Please design the stiff inside of a small mecanum roller. A urethane tread is bonded round it: barrel-shaped, as long as this part, 19 mm across in the middle and 15 mm at the ends.

Measure from the roller's middle, along its axis. The wheel's tabs stand 24.5 mm to each side. Inside each tab sits a flanged acetal bush: 8 mm outside, 6 mm long over all, with a flange 12 mm across and 1 mm thick. The bushes stay fixed in this part and turn on a 5.8 mm sleeve that runs right through. Leave the roller some end play.

It carries 155 N across and 139 N along its axis, in hot water and grit. The yearly need is 6,000.

Six thousand a year is enough to pay for a mould, and a moulded core can go straight on to have its tread moulded over it. Glass-filled nylon, PA6-GF30, is stiff enough to hold the bushes and takes the heat.

The length is 46.2 mm. With two 1 mm flanges that makes 48.2 mm between tabs 49 mm apart, so 0.8 mm of end play.

The mould parts at mid-length. The outside therefore grows from 12 mm at the ends to 12.8 mm in the middle, about 1° of draft, and leaves 1.5 to 3.1 mm for the tread. Two core pins meet inside, where the bore narrows to 7.4 mm; that still clears the sleeve by 0.8 mm all round.

The first 6 mm at each end is parallel at 7.95 mm, so the bushes press in 0.05 mm tight. The walls are 2.0 to 2.7 mm.

CAD program (build123d, mm):

```python
"""Roller core."""

from build123d import *

ROLLER_L = 46.2
CORE_END_D = 12
CORE_MID_D = 12.8
CORE_WAIST = 7.4
BUSH_D = 8
BUSH_L = 6
CORE_BORE = BUSH_D - 0.05  # closes the bush to 6.02; its flange lies between core and tab, so it can't walk out


def section(outside, inside=None):
    """Half the section of a round piece about z, between two lists of (diameter, z)."""
    inside = inside or [(0, outside[0][1]), (0, outside[-1][1])]
    with BuildSketch(Plane.XZ) as half:
        with BuildLine():
            Polyline(*[(d / 2, z) for d, z in outside + inside[::-1]], close=True)
        make_face()
    return half.sketch


ROLLER_CORE_OUTSIDE = [(CORE_END_D, -ROLLER_L / 2), (CORE_MID_D, 0), (CORE_END_D, ROLLER_L / 2)]
ROLLER_CORE_INSIDE = [(CORE_BORE, -ROLLER_L / 2), (CORE_BORE, BUSH_L - ROLLER_L / 2), (CORE_WAIST, 0), (CORE_BORE, ROLLER_L / 2 - BUSH_L), (CORE_BORE, ROLLER_L / 2)]

with BuildPart() as core:
    revolve(section(ROLLER_CORE_OUTSIDE, ROLLER_CORE_INSIDE), Axis.Z)

result = core.part
```
